Close the rear end of an actuator's motor cover. Take the cover's back face as zero.

The cover is 96 high and 94 wide, with its corners cut 1.5 at 45°, and 100 wide over a band 26 high on each side, from which it slopes back to 94 wide at 60 high; the cap should carry on that shape. Inside, the cover is 89 wide at its narrowest and 87.6 high in the middle. Beside the middle it is 91.6 high, with its corners filled at 45°, 11.8 each way. The cap has to find its place in there by itself.

Four M4 socket screws on 84 × 86 pass through the cap and the whole cover into the housing ahead. Their heads are 7 mm across and 4 high, and must not stand out, because two cables hang down right behind. Inside, an encoder cap comes to within 3 mm of zero.

It is removed whenever someone needs the motor's plugs. Dust and oil mist outside; no load but the screws. 800 pieces a year.

Sunk screw heads set the thickness. Each needs a counterbore 8 mm wide and 4.2 deep, and with 1.8 mm left under the head the cap comes to 6 mm.

It is milled from 6061-T6 plate on both sides and anodised. At this volume a flat part with one step doesn't earn a mould or die.

On the inner side an eight-sided step, 88.4 × 87 mm, drops into the cover with 0.3 mm to spare at each side, top and bottom. It is only 1.5 mm high, which leaves 1.5 mm to the encoder cap, and its edge has a 0.5 mm chamfer to help it in.

The outer edge follows the cover's outline without the fine ribs. The counterbores lie close to the corners and keep 1 mm of metal to the top and side edges.

CAD program (OpenSCAD, mm):

```openscad
/* End cap. */

$fn = 96;

LEAD_IN = 0.5;  // chamfer on the step's edge
WIDTH = 100;
HEIGHT = 96;
SHOULDER_WIDTH = 94;
CORNER = 1.5;
BAND = 26;
SLOPE_END = 60;
COVER_BOLTS = [84, 86];
PLATE_PLAY = 0.3;
END_CAP_L = 6;
COVER_SIDE = 2.5;
COVER_PAD = 4.2;
COVER_CORNER = 11.8;
END_CAP_SPIGOT = 1.5;
END_CAP_SINK_D = 8;
END_CAP_SINK = 4.2;
CLEAR_M4 = 4.5;
eps = 0.01;

// The four places of a rectangular pattern.
function corners(span) =
    [for (p = [[1, 1], [-1, 1], [-1, -1], [1, -1]]) [p.x * span.x / 2, p.y * span.y / 2]];

// A closed outline from its first quadrant, symmetric about both axes.
function all_round(quarter) =
    let (half = concat(quarter, [for (i = [len(quarter) - 1 : -1 : 0]) [-quarter[i].x, quarter[i].y]]))
    concat(half, [for (p = half) -p]);

// Flat top and underside; each side rises to a band.
module body_outline() {
    side = SHOULDER_WIDTH / 2;
    top = HEIGHT / 2;
    polygon(all_round([
        [WIDTH / 2, BAND / 2],
        [side, SLOPE_END / 2],
        [side, top - CORNER],
        [side - CORNER, top]
    ]));
}

module octagon(width, height, corner) {
    polygon(all_round([[width / 2, height / 2 - corner], [width / 2 - corner, height / 2]]));
}

module end_cap_spigot_outline() {
    octagon(
        SHOULDER_WIDTH - 2 * (COVER_SIDE + PLATE_PLAY),
        HEIGHT - 2 * (COVER_PAD + PLATE_PLAY),
        COVER_CORNER - 2
    );
}

// Spigot below the plate, chamfered around its lower face.
module spigot() {
    hull() {
        translate([0, 0, LEAD_IN - END_CAP_SPIGOT])
            linear_extrude(END_CAP_SPIGOT - LEAD_IN + eps)
                end_cap_spigot_outline();
        translate([0, 0, -END_CAP_SPIGOT])
            linear_extrude(END_CAP_SPIGOT)
                offset(delta = -LEAD_IN)
                    end_cap_spigot_outline();
    }
}

// Through hole with a counterbore, its mouth at z = 0.
module counterbore_hole() {
    translate([0, 0, -END_CAP_L - END_CAP_SPIGOT - eps])
        cylinder(d = CLEAR_M4, h = END_CAP_L + END_CAP_SPIGOT + 2 * eps);
    translate([0, 0, -END_CAP_SINK])
        cylinder(d = END_CAP_SINK_D, h = END_CAP_SINK + eps);
}

difference() {
    union() {
        linear_extrude(END_CAP_L)
            body_outline();
        spigot();
    }
    for (p = corners(COVER_BOLTS))
        translate([p.x, p.y, END_CAP_L])
            counterbore_hole();
}
```
